If an underwater glider fails, it sheds this weight to rise. Fully heavy, it sinks with 2.6 kg, so we want at least 3.5 kg in water to fall away. It is also the keel on which the vehicle stands on deck.

It hangs under a flat shoe whose plan is the overlap of two arcs of 320 mm radius, 120 mm wide, with tips rounded to 20 mm. Datum: the middle of the shoe's sole. There the release offers an M8 nut, its face 1 mm up inside the sole. Two button heads, 9.5 mm across and 2.8 mm high, stand out of the sole 24 mm to either side.

An M8 cap screw with a disc-spring stack, 16 mm across and 6 mm high at 1 kN, comes up from below and falls with the weight. The weight mustn't turn, and nothing may catch as it drops. Months in sea water. Two a year, plus spares.

At least 3.5 kg in water under a given outline calls for a dense material that can stay wet. Lead would be thinner, but the vehicle stands on this face, so I take 316 stainless plate, 20 mm thick. Its volume after drilling is about 0.59 L: 4.7 kg in air and 0.59 × (8.0 - 1.0) = 4.1 kg in water.

The outline follows the shoe's and is laser-cut. The holes are then drilled on the mill. In the middle a 9 mm hole passes the screw through a 5 mm web. Below it an 18 mm counterbore, 15 mm deep, takes 6 mm of springs and the 8 mm head, which ends 1 mm inside the face and never touches the deck.

Two 11 mm holes fit over the button heads. They keep the plate from turning, yet with 0.75 mm all round they slide off freely when the nut lets go.

CAD program (build123d, mm):

```python
"""Drop weight. 4.1 kg in water, against the 2.6 kg of a full dive. One screw, set with thread lock from below, draws it to the shoe by disc springs: at 1 kN its head lies 1 under the face.

The domed heads of the release's screws keep it from turning, and slip out of their holes when the release lets its nut go.

The origin lies on the hull's axis, 174 above the middle of the shoe's sole; z points up, and x along the keel."""

from build123d import *

CLEAR = {3: 3.4, 4: 4.5, 5: 5.5, 6: 6.6, 8: 9}  # ISO 273, medium
DOWN = (0, 0, -1)
KEEL_W = 120
KEEL_FLANK_R = 320
KEEL_TIP_R = 20
SHOE_SOLE = -174
RELEASE_SCREWS = [(0, -24), (0, 24)]
DROP_T, DROP_WEB, DROP_BORE, DROP_KEY_D = 20, 5, 18, 11
FROM_MOUTH = (Align.CENTER, Align.CENTER, Align.MIN)


def level(spots, z):
    return [(x, y, z) for x, y in spots]


def drill(mouths, way, d, depth):
    with Locations(*[Plane(mouth, z_dir=way).location for mouth in mouths]):
        Cylinder(d / 2, depth, align=FROM_MOUTH, mode=Mode.SUBTRACT)


def rounds(spots, d, mode=Mode.SUBTRACT):
    """Circles in the sketch that is being drawn."""
    with Locations(*spots):
        Circle(d / 2, mode=mode)


def keel_outline():
    with BuildSketch(Plane.XY.offset(SHOE_SOLE)) as outline:
        for side, mode in ((1, Mode.ADD), (-1, Mode.INTERSECT)):
            rounds([(0, side * (KEEL_FLANK_R - KEEL_W / 2))], 2 * KEEL_FLANK_R, mode)
        fillet(outline.vertices(), KEEL_TIP_R)
    return outline.sketch


with BuildPart() as weight:
    extrude(keel_outline(), -DROP_T)
    drill([(0, 0, SHOE_SOLE)], DOWN, CLEAR[8], DROP_WEB)
    drill([(0, 0, SHOE_SOLE - DROP_WEB)], DOWN, DROP_BORE, DROP_T)
    drill(level(RELEASE_SCREWS, SHOE_SOLE), DOWN, DROP_KEY_D, DROP_T)

result = weight.part
```
